Two people lift a welding tractor over steps by a grip at each end, 400 N per grip. Each grip stands on a vertical wall, 9 mm thick in all, with two 6.6 mm holes 100 mm apart and 85 mm above the floor; M6 x 20 screws come through from inside. A gloved hand has to get round it, and it will be knocked and rubbed in a welding shop. On the rear wall a clutch lever swings between the legs; its ball reaches 38 mm out from the wall and 31 mm above the holes. With two per tractor, 400 are needed a year.

A bent rod gives grip and both legs in one piece, with no weld to crack. It is 11.1 mm S235 rod, bent four times on a 14 mm centre-line radius, tapped M6 in both ends and chrome plated against rubbing.

The legs run 63 mm straight out, then slope up and out to a grip 83 mm from the wall and 33 mm above the holes. That leaves 77 mm behind the grip for a glove, or 41 mm where the clutch's ball passes, which still clears gloved fingers, and 119 mm between the legs.

The hand sets those 119 mm: a large one is about 97 mm across the knuckles, and some 115 mm in a welding glove. Legs 100 mm apart, to suit the holes in the brief, would leave only 89 mm, so they stand 130 mm apart. The walls' designer is asked to move the holes in both walls, and in the plates that double them inside, from 100 to 130 mm apart. The rear wall's plate is 128 mm wide at the holes and would end 1 mm short of their new centres, so he or she is asked to widen it there to 158 mm. Until the holes are moved the handle fits neither wall, so none should be made before then.

Each leg takes 200 N at 83 mm, or 16.6 N m. At its weakest section, round the M6 thread, that is 135 MPa against a yield of 235. The same moment, levered about the rod's edge, pulls its screw with about 3 kN, well within an M6.

The screws reach 11 mm into the rod; the threads are 14 mm deep, so the screws clamp before they bottom.

CAD program (FreeCAD, mm):

```python
"""Handle. From the wall's outer face, midway between the two holes: x out from the wall, y along the grip, z up."""

import math

import FreeCAD as App
import Part
from FreeCAD import Vector

X = Vector(1, 0, 0)
PITCH = {3: 0.5, 4: 0.7, 5: 0.8, 6: 1, 8: 1.25, 10: 1.5, 12: 1.75, 14: 2, 16: 2}
CORE = {3: 2.5, 4: 3.3, 5: 4.2, 6: 5, 8: 6.8, 10: 8.5, 12: 10.2, 14: 12, 16: 14}
HANDLE_D = 11.112
HANDLE_W = 130  # leaves 119 between the legs, for a hand some 115 wide in its glove
HANDLE_OUT = 63
HANDLE_RISE = (20, 33)
HANDLE_R = 14


def bore(shape, spots, way, d, depth):
    """Holes from each spot along way."""
    return shape.cut([Part.makeCylinder(d / 2, depth, p, way) for p in spots])


def tap(shape, spots, way, d, depth):
    """Blind threads, each with its core hole three pitches deeper."""
    shape = bore(shape, spots, way, d, depth)
    return bore(shape, spots, way, CORE[d], depth + 3 * PITCH[d])


def bent_rod(points, d, r):
    """A round rod along points, bent to radius r at each corner."""
    edges = []
    start = points[0]
    for before, corner, after in zip(points, points[1:], points[2:]):
        u = (before - corner).normalize()
        v = (after - corner).normalize()
        half = u.getAngle(v) / 2
        setback = r / math.tan(half)
        middle = corner + (u + v).normalize() * (r / math.sin(half) - r)
        bend_start = corner + u * setback
        bend_end = corner + v * setback
        edges.append(Part.LineSegment(start, bend_start).toShape())
        edges.append(Part.Arc(bend_start, middle, bend_end).toShape())
        start = bend_end
    edges.append(Part.LineSegment(start, points[-1]).toShape())
    path = Part.Wire(edges)
    profile = Part.Wire([Part.makeCircle(d / 2, points[0], points[1] - points[0])])
    return path.makePipeShell([profile], True, False)


HANDLE_LINE = [Vector(x, s * HANDLE_W / 2, z) for s in (-1, 1) for x, z in ((0, 0), (HANDLE_OUT, 0), (HANDLE_OUT + HANDLE_RISE[0], HANDLE_RISE[1]))[::-s]]

handle = bent_rod(HANDLE_LINE, HANDLE_D, HANDLE_R)
handle = tap(handle, [HANDLE_LINE[0], HANDLE_LINE[-1]], X, 6, 14)

result = handle
Part.show(result)
```
